Two of these rails run lengthwise under a grooming table's board and carry it. From the table's middle, each rail is hinged 575 mm to the right and rests on a roller to the left, 562 mm out when the table is almost down. In that position a load of 150 kg may stand in the middle, shared by the two rails, and must leave no lasting bend. The roller's track is welded under the rail from 110 to 590 mm on the left. Two cross tubes, 25 mm square, butt on its inner side, 569 mm either way and flush with its top. An M6 screw, entered from below, holds the board at the rail's middle. The rail and its end closures must stay within 590 mm either way. Damp and hair are normal. That makes 4,000 a year.

Half of 150 kg is 736 N. On a span of 1,137 mm it bends the rail by 736 x 562 x 575 / 1,137 = 209 Nm, right where the board screw needs its holes. So the drilled section decides the size.

A 30 x 30 x 1.5 mm tube keeps a section modulus of about 1,050 mm³ there, which gives some 200 MPa against S235's 235. A 25 mm tube with the same wall and holes would pass 300 MPa and bend for good.

The lower wall has a 12 mm hole and the upper a 6.6 mm one. The screw's head goes up through the first and clamps on the second, so the tube isn't squashed. The rail is sawn to 1,174 mm, which leaves 3 mm at each end for a plug's head, then welded into the top frame and powder-coated.

The part in CadQuery (millimetres):

```python
"""Top rail."""

import cadquery as cq

TOP_RAIL = (30, 30, 1.5)
CORNER = 1.5  # outside corner radius of a tube, in walls
CLEAR = {6: 6.6}  # clearance holes
ACCESS_D = 12
PLUG_T = 3
FRAME_X = 590

w, h, wall = TOP_RAIL
length = 2 * (FRAME_X - PLUG_T)

outside = cq.Workplane("XY").box(length, w, h).edges("|X").fillet(CORNER * wall)
inside = (
    cq.Workplane("XY")
    .box(length, w - 2 * wall, h - 2 * wall)
    .edges("|X")
    .fillet((CORNER - 1) * wall)
)

# A screw whose head goes in through the first wall and bears on the second.
access_hole = cq.Workplane("XY").workplane(offset=-h / 2).circle(ACCESS_D / 2).extrude(2 * wall)
screw_hole = cq.Workplane("XY").workplane(offset=h / 2).circle(CLEAR[6] / 2).extrude(-2 * wall)

result = outside.cut(inside).cut(access_hole).cut(screw_hole)
```
